Between the motor pinion and the output wheel of a pool robot's paddle drive runs a loose gear that bridges the distance. The case is sealed against water, but breathes moist air through a vent membrane.

- Turns on a fixed steel pin, 3 mm in diameter, held at both ends.
- Upper mate: acetal pinion, 18 teeth, 20 mm above the pin.
- Lower mate: acetal wheel, 32 teeth, 27 mm below it.
- Both have module 1, 20° pressure angle and 8 mm face.
- Chamber walls are 10 mm apart; the gear floats between them and may touch either.
- About 114 rpm. At a jam each mesh carries 16 N, so the pin carries 31 N.
- No service in the product's life; 20,000 a year.

Both centre distances give the same answer, 22 teeth. The gear slides on its pin and rubs on two acetal mates, so it is moulded in PA6: tough, and a different plastic from its partners, which wears less than acetal on acetal.

The bore is 3.2 mm, free on the 3 mm pin. Over the 9.4 mm hub the jam load presses with 31 / (3 × 9.4) = 1.1 MPa, which is low for PA6 on steel. The long hub also keeps the gear from tilting.

Hub ends are the thrust faces, 0.3 mm from each wall, so they must be smooth. The mould is therefore fed through the bore, which is drilled to size afterwards; no gate scar is left to rub.

A 2.4 mm web joins hub and rim, so that the rim shrinks evenly. The teeth are 0.15 mm thin, which leaves room for PA6 to swell a little with moisture.

CAD program (CadQuery, mm):

```python
"""Idler."""

from math import acos, cos, pi, radians, sin, tan
import cadquery as cq

SEAM = 0.3
DRAFT = 1
MODULE = 1
IDLER_TEETH = 22
GEAR_W = 8
BACKLASH = 0.15
CASE_ROOM = 5
IDLER_PIN = 3
IDLER_BORE = IDLER_PIN + 0.2


def slope(angle):
    return tan(radians(angle))


def post(d, start, end, draft):
    """A round boss or hole, d across at start; it narrows by the draft."""
    high = abs(end - start)
    way = cq.Vector(0, 0, 1 if end > start else -1)
    return cq.Solid.makeCone(d / 2, d / 2 - high * slope(draft), high, cq.Vector(0, 0, start), way)


def gear_outline(teeth, turn=0):
    """Involute teeth of 20 degrees; turn is in pitches, from a tooth that points up."""
    pitch = MODULE * teeth / 2
    base, tip, root = pitch * cos(radians(20)), pitch + MODULE, pitch - 1.25 * MODULE
    involute = lambda r: tan(acos(min(base / r, 1))) - acos(min(base / r, 1))
    half = lambda r: (pi * MODULE / 2 - BACKLASH) / (2 * pitch) + involute(pitch) - involute(r)
    at = lambda r, a: (r * cos(a), r * sin(a))
    radii = [root] + [max(base, root + 0.4) + (tip - max(base, root + 0.4)) * k / 4 for k in range(5)]
    outline = cq.Workplane("XY")
    for k in range(teeth):
        a, step = pi / 2 + (k + turn) * 2 * pi / teeth, 2 * pi / teeth
        rise, fall = [at(r, a - half(r)) for r in radii], [at(r, a + half(r)) for r in radii[::-1]]
        outline = (
            outline.spline(rise)
            .lineTo(*fall[0])
            .spline(fall)
            .lineTo(*at(root, a + step - half(root)))
        )
    return outline.wire()


def gear_blank(teeth, turn, hub):
    """Teeth on a rim, a web in the middle and a hub between the case's walls."""
    rim = MODULE * (teeth / 2 - 1.25) - 1.6
    return (
        gear_outline(teeth, turn)
        .extrude(GEAR_W / 2)
        .cut(cq.Workplane(obj=post(2 * rim, GEAR_W / 2, 1.2, 2)))
        .union(cq.Workplane(obj=post(hub, 0, CASE_ROOM - SEAM, DRAFT)))
        .mirror("XY", union=True)
    )


idler = gear_blank(IDLER_TEETH, 0, 7.4).faces(">Z").workplane(origin=(0, 0, 0)).hole(IDLER_BORE)

result = idler
```
